Cooling air for a drone's electronics enters a duct in its foam hatch, and rain comes in with it. We need the duct's floor, to keep the water off the boards below.

Datum: middle of the duct's width, 3 mm ahead of its front edge, y aft.
- The duct is 37 mm wide, from y 3 to 106, and open downward. Foam ledges, 3 mm wide beside it and 6 mm in front, take the floor's upper face.
- The electronics tray underneath ends at y 78. A drain lies at y 108.
- A patch antenna hangs in the duct, its underside 8 mm above the ledges. Its 1.4 mm lead goes down at x 8, y 47.
- Air must leave behind the tray, through at least the area that it has under the antenna.

Ram pressure is 177 Pa, temperature −12 to 50 °C. We build 600 a year.

Water has to travel past y 78 before it falls, while the air still needs a way out. The floor therefore runs from y −3 to 94. That carries rain 16 mm past the tray and leaves a 12 × 37 mm slot, 444 mm², against 296 mm² under the antenna.

It is a flat ABS plate, 42.8 × 97 × 1 mm, laser cut, so it needs no mould. It laps 2.9 mm on to the ledge at each side and 5.9 mm in front, which gives the glue a continuous seat. Under 177 Pa a 1 mm sheet sags only a few hundredths of a millimetre across the 37 mm duct.

One 3 mm hole at x 8, y 47 passes the antenna's lead, with room for a silicone seal round it.

CAD program (CadQuery, mm):

```python
"""Rain cover. Floor of the hatch's air duct: air and rain pass over the boards and fall behind them, where the belly has a drain.

Here y counts from the aircraft's nose: the brief's datum is at y 458. The floor's underside lies on z = 0."""

import cadquery as cq

GNSS_Y, COAX_X = 505, 8
RAIN_COVER = (21.4, 455, 552, 1)

half, front, rear, thickness = RAIN_COVER

cover = (
    cq.Workplane("XY")
    .center(0, (front + rear) / 2)
    .rect(2 * half, rear - front)
    .extrude(thickness)
    .edges("|Z")
    .fillet(1)
)

# for the antenna's lead, sealed with silicone
lead_hole = cq.Workplane("XY").center(COAX_X, GNSS_Y).circle(1.5).extrude(thickness)

result = cover.cut(lead_hole)
```
